The upper half of a folding drone arm holds the whole rotor drive. Measure x outward from the hinge axis, y anticlockwise from it seen from above, and z from the ground. It meets the lower half at z = 29, with screws coming up at (25.5, 0) and (57.5, ±11.4), and turns on a 6 mm post under a hinge cover at z = 33.8.

A motor, 8.5 mm across and 20 long, stands at x = 39.1 with its top at z = 34 and a 1 x 8.5 mm rubber ring round it; its 4.6 mm pinion reaches z = 39. The rotor shaft at x = 53.5 runs in two flanged bushes, 4 mm outside and 2 long. Its gear, 25.6 mm across, turns between z = 36.1 and 38.5 under a snap-on cap, 28.6 mm across, seated at z = 38.5. Leads run at y = -5.8 and z = 27.8, in a silicone sleeve 3.2 mm across and 6 long, centred at x = 30. A plug 9.5 mm wide fills a socket for a propeller guard in the arm's outer end, from z = 29 to 32.9. A rotor lifts 0.68 N; a landing puts 5 N under the motor. The motor runs hot. 200,000 a year.

Gear mesh decides this part: motor seat and both bush seats sit in one moulding, so the 14.4 mm between axes comes from the tool and not from assembly. Moulded ABS with 0.9 mm walls keeps it light.

The bushes' flanges seat 8.1 mm apart, at the two ends of a tube, to keep the shaft upright. Eight flats, 0.08 mm tight, crush to each bush and to the motor's can, which forgives their tolerance. The rubber ring's seat is 10.1 mm wide, leaving 0.8 mm for a 1 mm cord: a 20% squeeze that keeps its grip.

The gear turns in a round well with about 1.5 mm to spare, and 0.5 mm at the ledges that carry the cap. Two 5 mm holes in its floor and two arc slots beside the motor lead rotor wash down the can. The slots weaken the arm, so a pad 0.6 mm thick backs them. Three bosses take the screws from below, and a rib at y = -5.8 presses 0.2 mm into the leads' sleeve.

The part in build123d (millimetres):

```python
"""Arm top A."""

import math
from functools import cache
from build123d import *

WALL, BODY_WALL = 0.9, 0.92    # the part's wall, and the thickness of a cap ledge at its top
DRAFT, CORE_DRAFT = 1, 0.6
SEAM = 29                      # the arm's two halves meet at this height
PILOT = 1.3
BOSS = 3.8
NEST = 0.9
ARM_LENGTH = 53.5
ARM_TOP = 33.6
ARM_EDGE = 1.3
ROOT_R, NECK_HALF, HEEL = 9.7, 8.3, 6.5
POST_D, POST_PLAY, HUB_D = 6, 0.2, 8.6
POD_R, POD_FLOOR, POD_TOP = 15.8, 34, 38.5
LOBE_R = 7.5
VENT_W = 1.2
INLET_R, INLET_ANGLE, INLET_SPAN = 8.7, 27, 24                    # two arc slots round the motor's lobe
INLET_PAD_U, INLET_PAD = 27, 0.6                                  # a pad under them makes good the arm's section
WELL_VENT, WELL_VENT_D = (46.3, 6.3), 5                           # they lead the rotor's wash from the gear well down the motor's can
ARM_SCREWS = [(25.5, 0), (57.5, 11.4), (57.5, -11.4)]
PLUG_W, PLUG_TOP = 10, 33
CAP_R = 14.3
CAP_LOBE_R = 6
CAP_PLAY, CAP_LEDGES = 0.1, (0, 70, -70, 148, -148)               # the cap stands on ledges in the gear well
HOOK_ANGLES, HOOK_W, HOOK_T, BARB = (120, -120), 4, 1, 0.35
MODULE = 0.4
PINION_TEETH = 9
GEAR_TEETH = 63
MOTOR_U = ARM_LENGTH - MODULE * (PINION_TEETH + GEAR_TEETH) / 2
MOTOR_D = 8.5
MOTOR_RING_Z, MOTOR_RING_SEAT = 30.3, 10.1                               # squeezes the 1 mm cord by 20%
BUSH_D = 4
BUSH_LENGTH = 2
TUBE_Z = 26.8
WIRE_V = -5.8
WIRE_Z = 27.8
GRIP_U = 30
WIRE_GRIP = 1.4
CUT = Mode.SUBTRACT


def sin(degrees):
    return math.sin(math.radians(degrees))


def cos(degrees):
    return math.cos(math.radians(degrees))


def outline(points, symmetric=False):
    """A face through corners (x, y) or (x, y, radius); symmetric: they are the right half."""
    if symmetric:
        points = [*points, *((-x, *rest) for x, *rest in reversed(points))]
    if sum(a[0] * b[1] - a[1] * b[0] for a, b in zip(points, [*points[1:], points[0]])) < 0:
        points = points[::-1]
    face = Face(Wire.make_polygon([p[:2] for p in points]))
    for x, y, radius in (p for p in points if len(p) == 3):
        face = face.fillet_2d(radius, [face.vertices().sort_by_distance((x, y, 0))[0]])
    return face


def oblong(x0, x1, y0, y1, *radius):
    return outline([(x0, y0, *radius), (x1, y0, *radius), (x1, y1, *radius), (x0, y1, *radius)])


def inset(face, distance):
    return Face(face.outer_wire().offset_2d(-distance, kind=Kind.INTERSECTION)) if distance else face


def slab(face, z0, z1, draft=DRAFT):
    """The face at z0, drawn up or down to z1, narrowing by its draft."""
    face = face if face.normal_at().Z > 0 else -face
    way = Vector(0, 0, abs(z1 - z0))
    solid = Solid.extrude_taper(face, way, draft) if draft else Solid.extrude(face, way)
    return (solid if z1 > z0 else solid.mirror(Plane.XY)).moved(Pos(0, 0, z0))


def pin(x, y, z0, z1, d, draft=DRAFT):
    """A boss, peg or hole, d across at z0, narrowing toward z1."""
    base, high = Plane((x, y, z0), x_dir=(1, 0, 0), z_dir=(0, 0, z1 - z0)), abs(z1 - z0)
    return Solid.make_cone(d / 2, d / 2 - high * sin(draft), high, base) if draft else Solid.make_cylinder(d / 2, high, base)


def bore(x, y, z0, z1, d, lead=0.3, draft=0):
    """A hole with a lead-in at its mouth, z0."""
    way = math.copysign(1, z1 - z0)
    section = outline([(0, 0), (d / 2 + lead, 0), (d / 2, way * lead), (d / 2 - abs(z1 - z0) * sin(draft), z1 - z0), (0, z1 - z0)])
    return Solid.revolve(Plane.XZ * section, 360, Axis.Z).moved(Pos(x, y, z0))


def brick(x0, x1, y0, y1, z0, z1):
    return slab(oblong(x0, x1, y0, y1), z0, z1, 0)


def rib(x0, x1, y, z0, z1, thick=BODY_WALL):
    """A rib along x that is so thick at its free edge, z1."""
    half = thick / 2 + abs(z1 - z0) * sin(0.55)
    return slab(oblong(x0, x1, y - half, y + half), z0, z1, 0.55)


def above(z):
    return brick(-100, 100, -100, 100, z, 100)


def hanging_boss(x, y, z0, z1, deep):
    """A boss that ends at z1, with its pilot hole."""
    tip = pin(x, y, z0, z1, BOSS - 0.2 + 2 * abs(z1 - z0) * sin(0.6), 0.6)
    return tip.cut(bore(x, y, z1, z1 + math.copysign(deep, z0 - z1), PILOT + 0.04, 0.2, CORE_DRAFT))


def beam_outline():
    with BuildSketch() as beam:
        with BuildLine():
            start = (-HEEL, math.sqrt(ROOT_R ** 2 - HEEL ** 2))
            Polyline((0, -ROOT_R), (MOTOR_U, -NECK_HALF), (MOTOR_U + 5, -NECK_HALF), (MOTOR_U + 5, NECK_HALF), (MOTOR_U, NECK_HALF), (-HEEL, ROOT_R + 0.2), start)
            ThreePointArc(start, (-ROOT_R, 0), (0, -ROOT_R))
        make_face()
    return beam.face()


def hook_frames():
    return [Pos(ARM_LENGTH, 0) * Rot(0, 0, angle) for angle in HOOK_ANGLES]


def guard_socket():
    return slab(oblong(ARM_LENGTH + POD_R - 3, ARM_LENGTH + POD_R + 1, -PLUG_W / 2, PLUG_W / 2), SEAM, PLUG_TOP, 0.6)


def wire_grip(v0, v1, z0, z1):
    """With two ribs in the lower half, it pinches the wires' sleeve and takes the hinge's pull off their joints."""
    return slab(oblong(GRIP_U - 0.7, GRIP_U + 0.7, v0, v1), z0, z1, 0.6)


def crush_seat(u, z0, z1, d, lead=0.4):
    """Eight flats, 0.08 tight, that crush to a bush or a motor's can."""
    corner = (d - 0.08) / 2 / cos(22.5)
    flats = outline([(u + corner * cos(a), corner * sin(a)) for a in range(0, 360, 45)])
    return slab(flats, z0, z1, 0).fuse(pin(u, 0, z0, z0 + math.copysign(lead, z1 - z0), 2 * corner + 0.25, 20 / lead))


def arm_top_room():
    hollow = slab(inset(beam_outline(), WALL), SEAM, ARM_TOP - WALL)
    return [hollow.chamfer(ARM_EDGE - 0.55, None, hollow.faces().sort_by(Axis.Z)[-1].edges()), pin(ARM_LENGTH, 0, SEAM, POD_FLOOR, 2 * (POD_R - WALL))]


def arm_inlets():
    with BuildSketch(mode=Mode.PRIVATE) as inlets:
        for middle in (180 - INLET_ANGLE, 180 + INLET_ANGLE):
            SlotArc(Edge.make_circle(INLET_R, start_angle=middle - INLET_SPAN / 2, end_angle=middle + INLET_SPAN / 2), VENT_W)
    return inlets.faces()


def arm_top_pockets():
    """Gear well with the cap's ledges, hook notches, the upper bush's seat and the air's ways: the cavity forms them."""
    floor, hub = POD_FLOOR + WALL, Pos(ARM_LENGTH, 0)
    ledges = [rib(CAP_R - 1, CAP_R + 1, 0, floor, POD_TOP).moved(hub * Rot(0, 0, angle)) for angle in CAP_LEDGES]
    return [pin(ARM_LENGTH, 0, POD_TOP, floor, 2 * (CAP_R + CAP_PLAY), 0.6).fuse(pin(MOTOR_U, 0, POD_TOP, floor, 2 * (CAP_LOBE_R + CAP_PLAY), 0.6)).cut(*ledges),
            *(slab(oblong(CAP_R - HOOK_T - BARB - 0.2, CAP_R + CAP_PLAY, -HOOK_W / 2 - 0.15, HOOK_W / 2 + 0.15), POD_TOP, POD_FLOOR, 0.6).moved(f) for f in hook_frames()),
            crush_seat(ARM_LENGTH, floor, floor - BUSH_LENGTH - 0.1, BUSH_D),
            *(pin(WELL_VENT[0], s * WELL_VENT[1], floor, POD_FLOOR, WELL_VENT_D) for s in (1, -1)),
            *(slab(inlet, ARM_TOP + 0.5, ARM_TOP - WALL - INLET_PAD, 0.6).moved(Pos(MOTOR_U, 0)) for inlet in arm_inlets())]


@cache
def make_arm_top_a():
    beam, ceiling, tip = beam_outline(), ARM_TOP - WALL, ARM_LENGTH + POD_R
    with BuildPart() as top:
        add(slab(beam, SEAM, ARM_TOP))
        chamfer(top.faces().sort_by(Axis.Z)[-1].edges(), ARM_EDGE)
        with BuildPart() as tower:
            add(pin(ARM_LENGTH, 0, SEAM, POD_TOP, 2 * POD_R, 0.6))
            add(pin(MOTOR_U, 0, ceiling, POD_TOP, 2 * LOBE_R))
            chamfer(tower.faces().sort_by(Axis.Z)[-1].edges(), 0.6)
        add([pin(MOTOR_U, 0, ceiling, ARM_TOP + 0.5, 2 * LOBE_R + 0.9, 5), pin(12.4, 1.5, ARM_TOP, ARM_TOP + 0.3, 1.4, 20)])
        add([*arm_top_room(), guard_socket()], mode=CUT)
        # hinge hub, motor seat, bearing tube, wire grip, pad, screw bosses and the guard plug's ribs
        add([pin(0, 0, ceiling, SEAM, HUB_D), pin(MOTOR_U, 0, POD_FLOOR, SEAM + 0.4, MOTOR_RING_SEAT + 2.1, 0.6) & above(0).cut(brick(0, MOTOR_U, -9, 9, ceiling + 0.5, 40)),
             pin(ARM_LENGTH, 0, POD_FLOOR, TUBE_Z, BUSH_D + 2.8), wire_grip(WIRE_V - 2.3, WIRE_V + 1, ceiling, WIRE_Z + WIRE_GRIP) & arm_top_room()[0],
             slab(oblong(INLET_PAD_U, MOTOR_U, -ROOT_R, ROOT_R), ceiling, ceiling - INLET_PAD) & arm_top_room()[0],
             *(hanging_boss(u, v, POD_FLOOR if v else ceiling, SEAM - NEST, 4.5) for u, v in ARM_SCREWS),
             *(slab(oblong(tip - 3.7, tip - 2.5, v0, v1), POD_FLOOR, SEAM, 0.6) for v0, v1 in ((1.1, 4), (-4, -1.1)))])
        # the ring goes into its seat first; the motor, pushed up through it, drives it against the seat's floor
        add([*arm_top_pockets(), bore(0, 0, SEAM, ARM_TOP, POST_D + POST_PLAY - 0.06, draft=CORE_DRAFT),
             bore(MOTOR_U, 0, SEAM + 0.4, MOTOR_RING_Z + 0.5, MOTOR_RING_SEAT, draft=CORE_DRAFT), crush_seat(MOTOR_U, MOTOR_RING_Z + 0.5, POD_FLOOR, MOTOR_D, 1), pin(MOTOR_U, 0, POD_FLOOR, POD_TOP, 6, 0),
             crush_seat(ARM_LENGTH, TUBE_Z, TUBE_Z + BUSH_LENGTH + 0.1, BUSH_D), pin(ARM_LENGTH, 0, TUBE_Z, POD_FLOOR, BUSH_D - 0.6)], mode=CUT)
    return top.part


result = make_arm_top_a()
```
